- One of two sockets by which a parcel locker settles on a lifting deck. Another, 300 away along y, fixes the position; this one stops the locker from turning and must forgive 2 mm either way in that distance.
- Datum: the centre of an opening in the locker's 4 mm floor, at its underside. The opening is a slot, 40.3 wide and 44.3 long along y. Two 4.5 holes lie at y ±30.
- A steel pin of 30 diameter rises 12 above the underside. Its top 7 taper to 6 across.
- The locker may stand 12 mm off when the pin comes up.
- Nothing but screw heads may hang below the floor.
- Sideways load: about 150 N.
- Frequent docking, no lubrication, quiet.
- 1,000 a year.

The bore has to be tight across and loose along y, so it is a slot of 30.4 x 34.4. The 30 mm pin has 0.2 each way sideways and 2.2 each way along the line to the other socket.

Acetal runs dry and quietly on steel. The pin's full diameter stands 5 mm into the bore, of which the lead-in takes 1, so 4 mm of it bears. The slot's flank is flat, so the round pin touches it along a line. With E / (1 - ν²) = 3,200 MPa for acetal, the peak pressure is √(150 / 4 x 3,200 / (π x 15)) = 50 MPa, on a strip about 1 mm wide. Acetal yields at about 65 MPa in plain tension, and in such a contact at about 1.67 x 65 = 108 MPa, so it holds by a factor of two.

A 1 mm chamfer at the mouth widens the catch: 15.2 + 1 less the pin tip's radius of 3 is 13.2, more than the 12 asked.

A 40 x 44 spigot fills the floor's opening and ends flush with the underside. Above it a flange of 44 x 76 x 5 spreads the load and takes two M4 screws. It is milled from plate in two set-ups, from above and from below.

CAD program (FreeCAD, mm):

```python
"""Slotted bush."""

import FreeCAD as App
import Part
from FreeCAD import Vector

PIN_D = 30
PAN_T = 4


def discs(points, d):
    return Part.makeCompound(
        [Part.Face(Part.Wire(Part.makeCircle(d / 2, Vector(x, y, 0)))) for x, y in points]
    )


def slot_face(separation, d):
    """Slot along Y, centred on the origin."""
    r, c = d / 2, separation / 2
    edges = [
        Part.LineSegment(Vector(r, -c, 0), Vector(r, c, 0)).toShape(),
        Part.Arc(Vector(r, c, 0), Vector(0, c + r, 0), Vector(-r, c, 0)).toShape(),
        Part.LineSegment(Vector(-r, c, 0), Vector(-r, -c, 0)).toShape(),
        Part.Arc(Vector(-r, -c, 0), Vector(0, -c - r, 0), Vector(r, -c, 0)).toShape(),
    ]
    return Part.Face(Part.Wire(edges))


BUSH_HOLES = [(0, -30), (0, 30)]
BUSH_SPIGOT_D = 40
BUSH_SLOT = 4
BUSH_W, BUSH_L, BUSH_H, BUSH_BORE, BUSH_LEAD_IN = 44, 76, 9, PIN_D + 0.4, 1

spigot = slot_face(BUSH_SLOT, BUSH_SPIGOT_D).extrude(Vector(0, 0, PAN_T))

flange = Part.makeBox(BUSH_W, BUSH_L, BUSH_H - PAN_T, Vector(-BUSH_W / 2, -BUSH_L / 2, PAN_T))
flange = flange.makeFillet(8, [e for e in flange.Edges if e.BoundBox.ZLength > 1])
flange = flange.cut(discs(BUSH_HOLES, 4.5).extrude(Vector(0, 0, BUSH_H)))

part = spigot.fuse(flange).removeSplitter()
part = part.cut(slot_face(BUSH_SLOT, BUSH_BORE).extrude(Vector(0, 0, BUSH_H)))
part = part.removeSplitter()

# Lead-in around the bottom of the bore
lead_in = [
    e
    for e in part.Edges
    if e.BoundBox.ZMax < 0.01
    and max(-e.BoundBox.XMin, e.BoundBox.XMax) < BUSH_SPIGOT_D / 2 - 1
]
result = part.makeChamfer(BUSH_LEAD_IN, lead_in)
Part.show(result)
```
